We need the first bone of a cord-driven prosthetic finger, 25 a year. Measure from the knuckle pin: x along the finger, y to the palm, z across, in mm.

At x 0 it turns on a 3 mm pin in a fork with a 10 gap. The fork's cheeks end in lobes at the back, reaching x 11.5, their faces falling 20° from (6.9,−0.3); the straight finger rests on them. A cord sheave, 13.8 across and 2 wide, and a return spring, 10.5 across, share that pin. At x 45 comes the next bone: a tongue 9.4 wide and 6.3 in radius on a 3 mm pin, with its own spring, one leg of which needs an anchor here.

Two strands of 0.6 cord run through at z 0, one on the palm side and one at the back, pulling up to 96 N. Both joints bend 90°. A 50 N push back on the fingertip puts 5 N m on the knuckle. Neighbouring fingers stand at 20 pitch.

Everything here happens inside a bone that has to stay well under 20 mm wide: it is 17.6 mm at the joints and 16.2 mm at the waist. At 25 a year, with cord channels inside, it is printed in ABS. It lies on its back, so the layers run along tongue and fork, and the pin holes are reamed.

The knuckle end is a 9.4 mm tongue, 0.3 mm clear each side, with a 3.2 mm running hole. A 2.4 mm slot in its middle houses the sheave, and a round groove in one side takes the spring. Scoops beside the tongue make room for the fork's lobes.

The far end is a fork with 3.8 mm cheeks and 2.95 mm holes that grip the next pin. It has lobes of its own, reaching 10 mm past the pin, to stop the next bone.

A steel keeper pin at (9.8, 4.2) holds the bending strand off the plastic as the knuckle closes. Four threading eyes open onto the 1.6 mm channels.

The model, in CadQuery:

```python
"""Root segment."""

import math
import cadquery as cq


class Hinge:
    def __init__(self, pin, tongue, lobe, keeper, wire, coil):
        self.pin, self.tongue, self.lobe = pin, tongue, lobe
        self.keeper, self.wire, self.coil = keeper, wire, coil


HINGE_RANGE = 90  # what each hinge can do when the others are held by what the hand grips
ROOT = 45
PIN = 3
PRESS = 0.05
RUN = 0.2
LEAD_IN = 0.4
PRESS_HOLE = PIN - PRESS
TONGUE_BACK, TONGUE_W, FORK_GAP, CHEEK_R, SHOULDER, CREASE = 6.9, 9.4, 10, 7, 7.35, 1.4
LAND_FROM, LAND_SLOPE, LAND_GAP, LOBE_NOSE_R, LOBE_BACK_R, LOBE_BACK = (6.9, -0.3), 20, 0.05, 1.5, 3, (-7.6, -5.8)
KNUCKLE = Hinge(PIN, 6.9, 11.5, (9.8, 4.2), 0.6, 10.5)
MIDDLE_JOINT = Hinge(PIN, 6.3, 10, (5.4, 3.2), 0.5, 7.5)
COIL_TURNS, COIL_GAP, COIL_PLAY, LONG_LEG, SHORT_LEG, LEG_Z, LEG_HOLE = 3, 0.02, 0.5, 10.5, 6.5, -4.55, 1.6
TENDON, CHANNEL, KEEPER_L = 0.6, 1.6, 8
KNUCKLE_SHEAVE = (13.8, 2)  # diameter, width
SHEAVE_PLAY = 0.4
ROOT_CHANNELS = [((7, 1.6, 3.6), (39, 1.3, 4.8)), ((7, -6.3, -4.5), (39, -4.7, -1.9))]
EYE_D, EYE_FLOOR_D, EYE_Y, EYE_END = 4.6, 2.4, 4.2, 2  # threading eyes over the tendon channels
ROOT_EYES = (14, 32)
ROOT_ROWS = [(SHOULDER, -7.3, 7.3, 17.6, 6.2), (16, -7.1, 7.1, 16.6, 6), (27, -7, 7, 16.2, 6), (38, -7.3, 7.2, 17.2, 6.1),
             (45, -7.3, 7.2, 17.6, 6.2), (56, -7, 7, 16.6, 6)]
PLAY = 0.3
Y = cq.Vector(0, 1, 0)
Z = cq.Vector(0, 0, 1)


def outline(work, corners):
    """A closed wire on a workplane through corners (u, v, radius)."""
    spots, bends = [cq.Vector(u, v, 0) for u, v, _ in corners], []
    for before, here, after, (_, _, r) in zip(spots[-1:] + spots, spots, spots[1:] + spots, corners):
        a, b = (before - here).normalized(), (after - here).normalized()
        half = math.acos(a.dot(b)) / 2
        bends.append((here + a * (r / math.tan(half)), here + (a + b).normalized() * (r / math.sin(half) - r), here + b * (r / math.tan(half)), r))
    work = work.moveTo(bends[0][0].x, bends[0][0].y)
    for i, (start, middle, end, r) in enumerate(bends):
        if i:
            work = work.lineTo(start.x, start.y)
        if r:
            work = work.threePointArc((middle.x, middle.y), (end.x, end.y))
    return work.close()


def both(size):
    return -size / 2, size / 2


def slab(xs, ys, zs):
    """A rectangular pad or pocket."""
    (x0, x1), (y0, y1), (z0, z1) = xs, ys, zs
    return cq.Workplane("XY", origin=(x0, y0, z0)).box(x1 - x0, y1 - y0, z1 - z0, centered=False)


def blade(corners, zs, x=0):
    """A pad or pocket with this outline, between two heights."""
    return outline(cq.Workplane("XY", origin=(x, 0, min(zs))), corners).extrude(max(zs) - min(zs))


def boss(at, way, d, length):
    return cq.Workplane(cq.Plane(origin=at, normal=way)).circle(d / 2).extrude(length)


def cone(at, way, d0, d1, length):
    return cq.Workplane(obj=cq.Solid.makeCone(d0 / 2, d1 / 2, length, cq.Vector(*at), way))


def bore(body, at, way, d, depth, lead=0.0):
    """A hole from a point along a direction, with a lead-in chamfer if asked."""
    body = body.cut(boss(at, way, d, depth))
    if lead:
        body = body.cut(cone(at, way, d + 2 * lead, d, lead))
    return body


def segment_section(x, back, front, width, r):
    low, high = both(width)
    corners = [(back, low, r), (front, low, r), (front, high, r), (back, high, r)]
    return outline(cq.Workplane("YZ", origin=(x, 0, 0)), corners).val()


def coil_rise(hinge, angle):
    """How far a return spring's short leg lies above its long one when the hinge is bent so far."""
    return (hinge.wire + COIL_GAP) * (COIL_TURNS + angle / 360)


def tongue(hinge):
    """The inner half of a hinge at the origin."""
    r, side, floor = hinge.tongue, -TONGUE_W / 2, LEG_Z + coil_rise(hinge, HINGE_RANGE) + hinge.wire / 2 + 0.1
    # seat of the return spring: a groove round a hub, a slot for the short leg, and room for the long one to swing
    seat = (
        boss((0, 0, side), Z, hinge.coil + 2 * COIL_PLAY, floor - side)
        .union(slab((0, SHORT_LEG + PLAY), (-hinge.coil / 2, -hinge.coil / 2 + hinge.wire + COIL_PLAY), (side, floor)))
        .union(slab((-CHEEK_R, -1), (-hinge.coil / 2 - PLAY, CHEEK_R), (side, LEG_Z + hinge.wire / 2 + PLAY)))
    )
    seat = bore(seat, (0, 0, side), Z, hinge.coil - 2 * (hinge.wire + COIL_PLAY), TONGUE_W)
    half = (
        blade([(-r, -TONGUE_BACK, r - 0.1), (SHOULDER, -TONGUE_BACK, 0), (SHOULDER, r, 0), (-r, r, r - 0.1)], both(TONGUE_W))
        .faces("|Z").edges("not >X").chamfer(0.7)
        .cut(seat)
    )
    return bore(half, (0, 0, TONGUE_W / 2), -Z, hinge.pin + RUN, TONGUE_W, LEAD_IN)


def leg_hole(body, x, hinge):
    """Takes the long leg of the return spring, in the floor of the fork at this place"""
    mouth = (x - CHEEK_R, (LEG_HOLE - hinge.coil) / 2, LEG_Z)
    return bore(body, mouth, cq.Vector(-1, 0, 0), LEG_HOLE, LONG_LEG - CHEEK_R + 1)


def land(x):
    return LAND_FROM[1] - (x - LAND_FROM[0]) * math.tan(math.radians(LAND_SLOPE))


def cheek_end(hinge):
    """Corners of a fork's end about its pin: the stop's lobe at the back, round towards the palm."""
    return [(hinge.lobe, LOBE_BACK[1], LOBE_BACK_R), (hinge.lobe, land(hinge.lobe), LOBE_NOSE_R), (*LAND_FROM, 0), (LAND_FROM[0], CHEEK_R, CHEEK_R - 0.2)]


def scoops(body, hinge):
    """The rooms beside a tongue in which the fork's lobes nest."""
    end = hinge.lobe + PLAY
    scoop = [(CHEEK_R, land(CHEEK_R) + LAND_GAP, 0), (CHEEK_R, -12, 0), (end, -12, 0), (end, land(end) + LAND_GAP, LOBE_NOSE_R)]
    for side in (-1, 1):
        body = body.cut(blade(scoop, (side * TONGUE_W / 2, side * 12)))
    return body


def eye(body, x, side):
    return body.cut(cone((x, side * EYE_Y, 0), Y * side, EYE_FLOOR_D, EYE_D + 0.4, 3.6))


length = ROOT
rows = ROOT_ROWS
eyes = ROOT_EYES
channels = ROOT_CHANNELS
hinge = KNUCKLE
wheel_d, wheel_width = KNUCKLE_SHEAVE
next_hinge = MIDDLE_JOINT

keeper_x, keeper_y = hinge.keeper
segment = cq.Workplane(obj=cq.Solid.makeLoft([segment_section(*row) for row in rows]))
waste = [(0, -12, 0), (0, LOBE_BACK[0], 0), *cheek_end(next_hinge), (-1, CHEEK_R, 0), (-1, 12, 0), (12, 12, 0), (12, -12, 0)]
segment = segment.cut(blade(waste, (-12, 12), length))
fork = [(0, -10, 0), (20, -10, 0), (20, CHEEK_R + CREASE, 0), (-2 * CREASE, CHEEK_R + CREASE, 0), (0, CHEEK_R - CREASE, 0)]
segment = segment.cut(blade(fork, both(FORK_GAP), length - CHEEK_R))
segment = scoops(segment, hinge)
segment = segment.union(tongue(hinge))
# pocket of the sheave, slits over both strands, and their channels
r = (wheel_d + TENDON) / 2
segment = (
    segment.cut(slab((-8, r), both(16), both(wheel_width + SHEAVE_PLAY)))
    .cut(slab((-8, keeper_x), (keeper_y - 1, 8), both(CHANNEL)))
    .cut(slab((-8, 4), (-8, 0), both(CHANNEL)))
)
for (x0, floor0, roof0), (x1, floor1, roof1) in channels:
    segment = segment.cut(blade([(x0, floor0, 0), (x1, floor1, 0), (x1, roof1, 0), (x0, roof0, 0)], both(CHANNEL)))
for x in eyes:
    for side in (-1, 1):
        segment = eye(segment, x, side)
        segment = bore(segment, (x, side * EYE_Y, 0), Y * -side, EYE_FLOOR_D, EYE_Y - EYE_END)
segment = bore(segment, (keeper_x, keeper_y, KEEPER_L / 2 + 1), -Z, PRESS_HOLE, 15)
segment = leg_hole(segment, length, next_hinge)
segment = bore(segment, (length, 0, 9), -Z, next_hinge.pin - PRESS, 19, 0.8)

result = segment
```
